Guard rails run round the sides of a trunk, and this one crosses the front or back, 810 mm long, to keep other luggage off the canvas. It lies on canvas and iron 0.9 mm thick. At each corner it meets the rail of the end wall, whose outer face stands 10.9 mm out from the wood of that wall; both outer faces must meet in one sharp line. Steel sleeves, 56 mm wide inside, then go over both rails from outside and end 1.2 mm short of that line, and a cast steel clamp 48 mm wide lies over the line. Eight clinch nails 2 mm thick run through the rail and the wall, and others through the sleeves and the clamp. Leather straps 3 mm thick are pulled tight across the rail at 236 mm each side of its middle. There are knocks and rain, but no steady load. With four to a trunk, 800 are used a year.

Two rails that meet in a line at their outer faces call for a 45 degree mitre. The outer face is therefore 810 + 2 x 10.9 = 831.8 mm long, and the inner face 811.8 mm. No end grain shows, and the sleeves and the clamp cover the joint but for 4 mm at each end of the line.

The rail is oak, which stands up to knocks, with the grain lengthwise, and it is stained and varnished against rain. The section is 56 x 10 mm: the width fits the sleeves, and the thickness brings the face level with the neighbouring rail. All four long edges are rounded to 2 mm so that a tight strap is not cut where it bends over them.

At 800 a year it pays to buy the strip ready moulded and only saw the mitres. The nail holes are drilled on the trunk, 1.6 mm for the 2 mm nails, because oak only 10 mm thick would otherwise split.

The part in OpenSCAD (millimetres):

```openscad
// Long slat, lying on its inner face (z = 0) with its outer face up.

$fn = 96;

LENGTH = 810;
CANVAS = 0.5;
IRON = 0.4;
SKIN = CANVAS + IRON;  // the rail's inner face lies so far out from the wood
SLAT_W = 56;
SLAT_T = 10;
SLAT_R = 2;
length = LENGTH + 2 * (SKIN + SLAT_T);
eps = 0.01;

// mitred at both ends, longest along the outer face
module bar() {
    intersection() {
        // slat with its long edges rounded
        rotate([90, 0, 90])
            linear_extrude(length + 2 * eps, center = true)
                translate([0, SLAT_T / 2])
                    offset(r = SLAT_R)
                        square([SLAT_W - 2 * SLAT_R, SLAT_T - 2 * SLAT_R], center = true);

        // 45 degree mitres, carried on past the faces by eps
        rotate([90, 0, 0])
            linear_extrude(SLAT_W + 2 * eps, center = true)
                polygon([
                    [-length / 2 + SLAT_T + eps, -eps],
                    [length / 2 - SLAT_T - eps, -eps],
                    [length / 2 + eps, SLAT_T + eps],
                    [-length / 2 - eps, SLAT_T + eps]
                ]);
    }
}

bar();
```
